Design the part that holds a spring-closed flap's hinge pin inside an outdoor charger's cover. 40,000 a year.

- Datum: pin axis at the flap's centreline; x right, y up, z out of the wall.
- Pin: loose 3 x 60 mm dowel, x = -38 to 22. Flap and spring fill x = -33.5 to 18; the flap's neck sweeps a 17 mm radius below the axis.
- Cover: two 6.2 mm bosses with 2.3 mm pilot holes at x = -25 and 14, y = 10.5. From each, a 1.6 mm rib runs up to y = 27.5. All end at z = -8. Tongues 3 x 2 mm at x = -36 and 20.5 end at z = 1.55.
- Spring's fixed leg: x = -32.8, pointing up to y = 9, its back at z = -3.
- Room: x above -41, z above -16.5.
- Load: 10 N at the flap's tip, 79 mm out, against a stop 9.7 mm from the axis. Less 275 N·mm of spring: (790 - 275) / 9.7 = 53 N.
- Fitted after pin, flap and spring, from behind, by hand. Damp, -30 to +50 °C.

Pin, flap and spring already lie in the cover when this part arrives, so it has to catch all three in one push from behind. Two forks open toward the front do that. Their slots are 3.05 mm wide for the 3 mm pin, and the cover's tongues close them. The outer ends are closed, 60.6 mm apart, so the pin can't wander out and needs no clips.

A small block meets the spring's fixed leg 3 mm behind the axis and winds the spring as the screws go in.

The pin lies 10.5 mm below the screws, so the load tries to lever the bracket off. I carry the 4 mm plate 17 mm above them, to bear on the cover's ribs. Even if all 53 N pulled at the pin, the two screws would share 53 x (1 + 10.5/17) = 86 N. Ribs 4 mm wide stiffen both side edges and run into the forks.

Glass-filled polyamide stays stiff under the constant spring load. Every feature faces front or back, so the injection mould needs no slides.

CAD program (CadQuery, mm):

```python
"""Hinge bracket. Axes point as in the brief, but the pin's axis lies at y = 38.5, z = 115.5, not at the origin."""

import math

import cadquery as cq

T = 2.5
STOUT = 4
DRAFT = 1
SMALL_CLEAR = 3.2
HINGE_Y, HINGE_Z, HINGE_D, HINGE_X, HINGE_L = 38.5, 115.5, 3, -38, 60
LUGS, LUG_W, BRACKET_Z, BRACKET_SCREWS, TOE_L = (-37.4, 21.4), 6, 107.5, [(-25, 49), (14, 49)], 17
SPRING_LEG = 9
SPRING_X = -32.8
LEG_SEAT = 3  # from the hinge's axis to the faces that the spring's legs press on

base, toe = BRACKET_Z - STOUT, BRACKET_SCREWS[0][1] + TOE_L

bracket = (
    cq.Workplane("XY", origin=(sum(LUGS) / 2, toe - (TOE_L + 5) / 2, base))
    .rect(LUGS[1] - LUGS[0], TOE_L + 5)
    .extrude(STOUT, taper=DRAFT)
)

lug_profile = cq.Sketch().rect(LUG_W, 8).vertices().fillet(1)
for x in LUGS:
    lug = (
        cq.Workplane("XY", origin=(x, HINGE_Y, base))
        .placeSketch(lug_profile)
        .extrude(HINGE_Z + T - base, taper=DRAFT)
    )
    arm = (
        cq.Workplane("XY", origin=(x, (toe + HINGE_Y) / 2, base))
        .rect(STOUT, toe - HINGE_Y)
        .extrude(BRACKET_Z + STOUT - base, taper=DRAFT)
    )
    bracket = bracket.union(lug).union(arm)

# takes the spring's fixed leg
spring_seat = (
    cq.Workplane("XY", origin=(SPRING_X, HINGE_Y + SPRING_LEG - 2, BRACKET_Z))
    .rect(6, 2)
    .extrude(HINGE_Z - LEG_SEAT - BRACKET_Z, taper=DRAFT)
)
bracket = bracket.union(spring_seat)

bracket = (
    bracket.copyWorkplane(cq.Workplane("XY", origin=(0, 0, BRACKET_Z)))
    .pushPoints(BRACKET_SCREWS)
    .hole(SMALL_CLEAR)
)

# forks, closed at the outer ends, go over the pin from behind
fork_depth = T + HINGE_D / 2
flare = 2 * fork_depth * math.tan(math.radians(DRAFT))  # the forks are true to size at the bottom
forks = (
    cq.Workplane("XY", origin=(HINGE_X + HINGE_L / 2, HINGE_Y, HINGE_Z + T))
    .rect(HINGE_L + 0.6 + flare, HINGE_D + 0.05 + flare)
    .extrude(-fork_depth, taper=DRAFT)
)

result = bracket.cut(forks)
```
